Planet gear for the slow stage of a servo gearhead: four per servo, 16,000 a year.

It meshes with a 12-tooth sun and a 48-tooth ring gear, both module 0.5 with a 25° pressure angle, and turns on a fixed hardened pin 3 mm in diameter, 7.5 mm from the sun's axis. The carrier's disc and the next stage leave 6.3 mm between them along the pin.

The stage gives 6.8 N·m in normal use, and 9.5 when the pilot overpowers the servo. Shared by four, that is 317 N on each pin and about 158 N on each mesh. The planet turns on its pin at some 40 rpm, in both directions, in grease. Play at the output should stay small, but the gears must not bind.

The sun and ring fix the tooth count: (48 − 12)/2 = 18, at module 0.5 and 25°. What remains is width, bore, material and process.

At 16,000 a year a straight gear with no steps suits pressing and sintering. The steel is then hardened, and the bore ground, since hardening moves it and the bore sets the mesh.

Width is 6.0 mm, which leaves 0.15 mm at each end of the 6.3 mm space. The pin's 317 N then spreads over almost 3 × 6 mm, or some 19 MPa, which is light for slow running in grease. The bore is 3.04 mm, for 0.04 mm of running play, and 2.35 mm of steel remains between it and the tooth roots.

Each tooth is 0.03 mm thinner than theory, to keep the mesh free without adding much play.

CAD program (CadQuery, mm):

```python
"""Output planet."""

import math
import cadquery as cq


def polar(radius, angle):
    return (radius * math.cos(math.radians(angle)), radius * math.sin(math.radians(angle)))


RUNNING = 0.04
MODULE, PRESSURE_ANGLE, BACKLASH = 0.5, 25, 0.03
PLANET_TEETH = 18
PLANET_PIN_D = 3.0
OUTPUT_PLANET_W = 6.0


def tip_d(teeth):
    return MODULE * (teeth + 2)


def flank(teeth, thicker, low, high):
    """(radius, angle from the tooth's middle) up one involute flank, radial below the base circle."""
    pitch, alpha = MODULE * teeth / 2, math.radians(PRESSURE_ANGLE)
    base, involute = pitch * math.cos(alpha), lambda a: math.tan(a) - a
    half = (math.pi * MODULE / 2 + thicker) / (2 * pitch) + involute(alpha)
    radii = [low] + [base + (high - base) * (k / 4) ** 1.5 for k in range(5)]
    return [(r, math.degrees(half - involute(math.acos(min(base / r, 1))))) for r in radii]


def gear_flank(teeth):
    return flank(teeth, -BACKLASH, MODULE * (teeth / 2 - 1.25), tip_d(teeth) / 2)


def toothed(teeth, side):
    """The closed toothed outline with that flank, a tooth's middle on +x."""
    step = 360 / teeth
    root_r, root_a = side[0]
    tip_r = side[-1][0]
    outline = cq.Workplane("XY").moveTo(*polar(root_r, -root_a))
    for middle in (k * step for k in range(teeth)):
        rise, fall = ([polar(r, middle + way * a) for r, a in side] for way in (-1, 1))
        outline = (
            outline.lineTo(*rise[1])
            .spline(rise[2:], includeCurrent=True)
            .threePointArc(polar(tip_r, middle), fall[-1])
            .spline(fall[-2:0:-1], includeCurrent=True)
            .lineTo(*fall[0])
            .threePointArc(polar(root_r, middle + step / 2), polar(root_r, middle + step - root_a))
        )
    return outline.close()


width = OUTPUT_PLANET_W

result = (
    toothed(PLANET_TEETH, gear_flank(PLANET_TEETH))
    .extrude(width)
    .faces(">Z")
    .workplane(origin=(0, 0, width))
    .hole(PLANET_PIN_D + RUNNING)
)
```
